Seven leads come out of a hollow robot joint that twists them by 170° each way. They need a fixed hold just beyond it, so that the twist stays in the length before.

Datum: the joint's axis and the flat end face of its ring. Two M5 threads, 10 deep, are 47.5 mm from the axis and 16 apart. A rubber cap of Ø62.5 covers the middle up to 18 mm high. Screw heads of Ø16 stand 58 mm out and 21 mm to each side of the bracket's middle line. The leads' clamp is 8 mm thick, seats on a plane 33 mm from the axis, facing it, and has two M4 screws 85 apart, 90 mm above the ring. The tube around it all has a radius of 83 mm. Allow 100 N of pull on the leads. Quantity: 300 a year.

An angle does this: a foot on the ring and a leg up to the clamp. It is laser-cut from 4 mm S235, bent once and zinc plated. That sheet gives the M4 screws nearly six turns, so the clamp needs no nuts.

The leg's face stands on the 33 mm plane, 1.75 mm clear of the rubber cap. The foot points outward and is only 21 mm long and 30 wide, with rounded corners, because it ends between two screw heads and clears them by about 1 mm.

Low down the leg is 30 mm wide too. A pull of 100 N at 90 mm makes 9 N m, about 110 MPa in that section, half of yield. Above 40 mm it widens to 99 mm, enough for the clamp's screws with 7 mm beyond each, and it still fits well inside the tube.

The part in build123d (millimetres):

```python
"""Ring bracket. Its foot lies on the ring's end face at z = 0; the joint's axis runs parallel to z, at y = -33."""

import math
from itertools import accumulate
from typing import NamedTuple
from build123d import *

PITCH = {3: 0.5, 4: 0.7, 5: 0.8, 6: 1, 8: 1.25, 10: 1.5, 12: 1.75, 16: 2}
CORE = {3: 2.5, 4: 3.3, 5: 4.2, 6: 5, 8: 6.8, 10: 8.5, 12: 10.2, 16: 14}
CLEAR = {3: 3.4, 4: 4.5, 5: 5.5, 6: 6.6, 8: 9, 10: 11, 12: 13.5, 16: 17.5, 20: 22}
X, Y, Z = Vector(1, 0, 0), Vector(0, 1, 0), Vector(0, 0, 1)


def polar(radius, *angles):
    return [(radius * math.cos(math.radians(a)), radius * math.sin(math.radians(a))) for a in angles]


def grid(xs, ys):
    return [(x, y) for x in xs for y in ys]


def pair(spacing):
    return [(-spacing / 2, 0), (spacing / 2, 0)]


def facing(origin, normal, x_dir=X):
    return Plane(origin, x_dir=x_dir, z_dir=normal)


def outline(*corners):
    """A face on XY through corners (x, y) or (x, y, radius)."""
    area = sum(a[0] * b[1] - a[1] * b[0] for a, b in zip(corners, corners[1:] + corners[:1]))
    face = Face(Wire.make_polygon([c[:2] for c in (corners if area > 0 else corners[::-1])]))
    for x, y, radius in (c for c in corners if len(c) == 3):
        face = face.fillet_2d(radius, [face.vertices().sort_by_distance((x, y, 0))[0]])
    return face


def disc(radius, at=(0, 0)):
    return Face(Wire.make_circle(radius, Plane((*at, 0))))


def sector(radii, angles):
    """Part of a ring, between two radii and two angles."""
    inner, outer = (polar(r, angles[0], sum(angles) / 2, angles[1]) for r in radii)
    return Face(Wire([Edge.make_three_point_arc(*outer), Edge.make_line(outer[2], inner[2]), Edge.make_three_point_arc(*inner[::-1]), Edge.make_line(inner[0], outer[0])]))


def profile(*corners):
    """A half section (radius, z) to revolve about Z."""
    return Plane.XZ * outline(*corners)


def turned(*corners, on=Plane.XY):
    return on * Solid.revolve(profile(*corners), 360, Axis.Z)


class Holes(NamedTuple):
    """Holes into the plane: "through", "blind", "tap" (d is the thread) or "ream"; sink is a counterbore (diameter, depth), cone the diameter of a countersink; the drill goes runout past the reamer."""

    on: Plane
    spots: list
    d: float
    depth: float
    kind: str = "through"
    sink: tuple = ()
    fine: float = 0
    runout: float = 1.5
    cone: float = 0

    @property
    def pitch(self):
        return self.fine or PITCH[self.d]

    @property
    def drill(self):
        """Diameter and full depth of the drilled hole."""
        if self.kind == "tap":
            return self.d - self.fine if self.fine else CORE[self.d], self.depth + 2 * self.pitch
        return (self.d - 0.2, self.depth + self.runout) if self.kind == "ream" else (self.d, self.depth)

    def cutters(self):
        r, (core, deep) = self.d / 2, self.drill
        mouth = [(self.sink[0] / 2, 0), (self.sink[0] / 2, -self.sink[1]), (r, -self.sink[1])] if self.sink else [(self.cone / 2, 0), (r, r - self.cone / 2)] if self.cone else [(r, 0)]
        end = [(0, -self.depth)] if self.kind == "through" else [(core / 2, -self.depth), (core / 2, -deep), (0, -deep - 0.3 * core)]
        hole = turned((0, 0), *mouth, (r, -self.depth), *dict.fromkeys(end))
        return [self.on * (Pos(spot) * hole) for spot in self.spots]


def machine(features):
    """Cuts the faces and seats, then all holes, from the part being built."""
    for feature in features.values():
        if not isinstance(feature, Holes):
            add(feature.cutters(), mode=Mode.SUBTRACT)
    if holes := [cutter for feature in features.values() if isinstance(feature, Holes) for cutter in feature.cutters()]:
        add(holes, mode=Mode.SUBTRACT)


LEADS = {"J1 power": 12, "J2 power": 14, "J3 power": 10, "J4 power": 8, "J5 power": 8, "J6 power": 8, "J1 signal": 7, "J2 signal": 7, "J3 signal": 7, "J4 signal": 6, "J5 signal": 6, "J6 signal": 6,
         "user": 8, "air 1": 10, "air 2": 10}  # diameters


class Coupler(NamedTuple):
    """A mated pair of plugs or air fittings: its place along its clamp, and its sizes."""

    place: float
    body: float
    nut: float
    length: int


COUPLERS = {"J6 power": Coupler(45, 18, 21, 96), "air 1": Coupler(22.5, 17, 19, 64), "user": Coupler(0, 17, 19, 92), "air 2": Coupler(-22.5, 17, 19, 64), "J6 signal": Coupler(-45, 14, 15, 88)}
WAIST_DEEP = 1
RING_BRACKET_SPOTS = grid((-8, 8), (14.5,))
CAP_COMB_SPAN = 72
ANGLE_T, ANGLE_W = 4, 30  # the small brackets
COMB_T, COMB_STACK, COMB_WEB = 8, 26, 3  # a clamp's half is so thick; both halves under a screw's head; between two leads
LEAD_GRIP, WAIST_PLAY, TUBE_PLAY = 0.6, 0.3, 0.5  # how much two halves squeeze a lead's sheath; the play of a coupler, and of an air tube that they only guide
RING_REACH = 90
WRIST_COMB_SPAN = 118


class Comb(NamedTuple):
    """A clamp of two like halves for a row of leads. seats gives each lead's place along x and its seat's diameter; the leads run along z."""

    seats: dict
    span: float
    high: int = 13

    @property
    def end(self):
        return COMB_STACK - self.high

    @property
    def features(self):
        return {"screw holes": Holes(facing((0, self.end, COMB_T / 2), Y), pair(self.span), CLEAR[4], self.end)}

    def blank(self):
        out, step = self.span / 2 + 5, self.span / 2 - 5
        side = [(out, 0), (out, self.end, 1), *[(step, self.end), (step, self.high, 1)] * (self.high > self.end)]
        with BuildSketch(mode=Mode.PRIVATE) as half:
            add(outline(*side, *((-x, *rest) for x, *rest in side[::-1])))
            add([disc(d / 2, (x, 0)) for x, d in self.seats.values()], mode=Mode.SUBTRACT)
        return half.face()


def row(*names):
    """A clamp with a seat of its own for each of these leads."""
    ends = list(accumulate(LEADS[name] + COMB_WEB for name in names))
    return Comb({name: (end - (ends[-1] + LEADS[name] + COMB_WEB) / 2, LEADS[name] - LEAD_GRIP) for name, end in zip(names, ends)}, ends[-1] + 8)


COMBS = {  # all clamps for the robot's leads; this bracket carries the ring clamp
    "Harness clamp": row("J3 power", "J4 power", "J2 power", "J1 power", "J6 power", "J5 power"),
    "Signal clamp": row("J1 signal", "J6 signal", "J5 signal", "air 1", "J4 signal", "user", "air 2", "J3 signal", "J2 signal"),
    "Deck clamp": row("J1 signal", "J1 power", "J2 power", "J2 signal"),
    "Ring clamp": row("J6 power", "air 1", "J5 power", "J5 signal", "user", "J6 signal", "air 2"),
    "Coupler clamp": Comb({name: (c.place, c.body - 2 * WAIST_DEEP + WAIST_PLAY) for name, c in COUPLERS.items()}, WRIST_COMB_SPAN, 16),
    "Lead clamp": Comb({name: (c.place, LEADS[name] + (TUBE_PLAY if "air" in name else -LEAD_GRIP)) for name, c in COUPLERS.items()}, WRIST_COMB_SPAN, 16),
    "Cap clamp": Comb({name: (x, LEADS[name] - LEAD_GRIP) for name, x in (("J6 power", -20), ("user", 0), ("J6 signal", 20))}, CAP_COMB_SPAN)}


class Bent(NamedTuple):
    """Sheet with one square bend of this width along x, its inner radius one thickness. The foot lies on z = 0 toward +y and the leg stands on y = 0; both outlines begin where the bend ends."""

    t: float
    width: float
    foot: Face
    leg: Face
    features: dict = {}


def tongue(t, width, *corners):
    """An outline that leaves a bend."""
    return outline((-width / 2, 2 * t), (width / 2, 2 * t), *corners)


def strap(t, width, length):
    return tongue(t, width, (width / 2, length, 4), (-width / 2, length, 4))


def shelf(t, width, reach, clamp, longer=0):
    """A leg that widens to carry a clamp."""
    side = [(width / 2, reach - 50, 10), (COMBS[clamp].span / 2 + 7, reach - 12, 5), (COMBS[clamp].span / 2 + 7, reach + longer + 9, 5)]
    return tongue(t, width, *side, *((-x, y, r) for x, y, r in side[::-1]))


def clamp_threads(t, reach, clamp):
    return Holes(facing((0, 0, reach), -Y), pair(COMBS[clamp].span), 4, t + 2, "tap")


def ring_bracket():
    t = ANGLE_T
    features = {"foot": Holes(Plane.XY.offset(t), RING_BRACKET_SPOTS, CLEAR[5], t), "clamp threads": clamp_threads(t, RING_REACH, "Ring clamp")}
    return Bent(t, ANGLE_W, strap(t, ANGLE_W, 21), shelf(t, ANGLE_W, RING_REACH, "Ring clamp"), features)


sheet = ring_bracket()

t = sheet.t
with BuildPart() as part:
    extrude(Plane.YZ * Pos(2 * t, 2 * t) * sector((t, 2 * t), (180, 270)), sheet.width / 2, both=True)
    extrude(sheet.foot, t, dir=Z)
    extrude(Plane.XZ * sheet.leg, t, dir=Y)
    machine(sheet.features)

result = part.part
```
